Between its bolted root and its lifting part, each main blade of an unmanned helicopter is only a bare metal tongue. A cover is needed to smooth the air there: three per aircraft, 36 a year.

Measured from the blade's hinge bolt, which is 186 mm from the mast's axis:
- The root's shoulder, 52 mm wide, ends at 80.
- The tongue is 30 mm wide. Its thickness falls from 17 mm at 75 to 11 mm at 235, then stays the same.
- The blade proper starts at 240: chord 125 mm, 14% thick, its quarter-chord line on the tongue's centre.
- 800 rpm. The tongue carries the blade's pull; the cover has only itself to hold.
- It slides on from the outer end before the blade's other parts, and may be glued.
- Rain, salt and sun.

What is asked for is a shape that changes all along its length, inside and out, with almost no load. Printing PA12 in powder makes both surfaces at once, and 36 a year doesn't justify a mould. It is painted.

The outside starts as an oval as wide as the 52 mm shoulder and ends as the blade's own section at 240 mm. The change follows a curve that is flat at both ends, so there is no kink where the cuff meets the blade.

Inside runs a tapered channel, 0.2 mm larger than the tongue on each side for glue. Since the tongue gets thinner outward, the cuff slides on from the tip until it meets the root's shoulder. The wall is about 1.5 mm at its thinnest, over the tongue's front corners some 40 mm short of the outer end.

The cuff weighs about 0.12 kg and pulls 0.12 × 0.35 × 83.8² = 0.3 kN. Over some 14 000 mm² of glue that is 0.02 MPa, so it needs no screws.

The part in CadQuery (millimetres):

```python
"""Blade cuff."""

import math
import cadquery as cq

BOND = 0.15                   # bond line on printed and formed faces
ROOT_WIDTH = 52
ROOT_T = 24
MAIN_BLADE = dict(neck=80, full=240, root=(ROOT_WIDTH, ROOT_T), chord=125, thick=0.14, curved_to=0.3)
BLADE_SKIN_T = 0.5
TONGUE = (30, 11)
TONGUE_ROOT_T = 17


def airfoil(u, thick):
    """Half thickness of a NACA four-digit section, in chords, at u of the chord."""
    return 5 * thick * (0.2969 * math.sqrt(u) - 0.126 * u - 0.3516 * u ** 2 + 0.2843 * u ** 3 - 0.1015 * u ** 4)


def blend(t):
    t = min(max(t, 0), 1)
    return t * t * (3 - 2 * t)


def blade_half(b, u):
    """Half the blade's thickness at u of its chord; behind curved_to its faces run straight to the trailing edge."""
    curve = lambda u: b["chord"] * airfoil(u, b["thick"]) + 0.3 * u
    bend = b["curved_to"]
    return curve(u) if u < bend + 1e-6 else curve(bend) + (BLADE_SKIN_T + 0.05 - curve(bend)) * (u - bend) / (1 - bend)


def chord_point(b, u, side):
    return cq.Vector(0, b["chord"] * (0.25 - u), side * blade_half(b, u))


def blade_point(b, x, turn):
    """A point on a blade at span x. turn runs from -1 at the lower trailing edge through 0 at the nose to 1 at the upper one; y is ahead."""
    angle, side = abs(turn) * math.pi, math.copysign(1, turn)
    u, (width, height) = turn ** 2, b["root"]
    root = cq.Vector(0, width / 2 * math.cos(angle), side * (height / 2 - 0.6) * math.sin(angle) * (1 + 0.35 * math.cos(angle) ** 2) + side * 0.6 * u)
    return root + (chord_point(b, u, side) - root) * blend((x - b["neck"]) / (b["full"] - b["neck"])) + cq.Vector(x, 0, 0)


def blade_section(b, x):
    points = [blade_point(b, x, k / 16) for k in range(-16, 17)]
    return cq.Wire.assembleEdges([
        cq.Edge.makeSpline(points, parameters=list(range(33))),
        cq.Edge.makeLine(points[-1], points[0]),
    ])


def blade_stations(b):
    return [b["neck"] + (b["full"] - b["neck"]) * k / 6 for k in range(7)]


def tongue_room(x, thickness=TONGUE[1], width=TONGUE[0]):
    room = cq.Sketch().rect(width + 0.4, thickness + 0.4).vertices().fillet(0.5).reset()
    return room.moved(cq.Location(cq.Vector(0, 0, x)))


blade = cq.Solid.makeLoft([blade_section(MAIN_BLADE, x) for x in blade_stations(MAIN_BLADE)])

root_end = cq.Workplane("XY").box(MAIN_BLADE["neck"] + BOND, 80, 40, centered=(False, True, True))

tongue = (
    cq.Workplane("YZ")
    .placeSketch(
        tongue_room(MAIN_BLADE["neck"] - 5, TONGUE_ROOT_T),
        tongue_room(MAIN_BLADE["full"] - 5),
        tongue_room(MAIN_BLADE["full"] + 1),
    )
    .loft(ruled=True)
)

result = cq.Workplane(obj=blade).cut(root_end).cut(tongue)
```
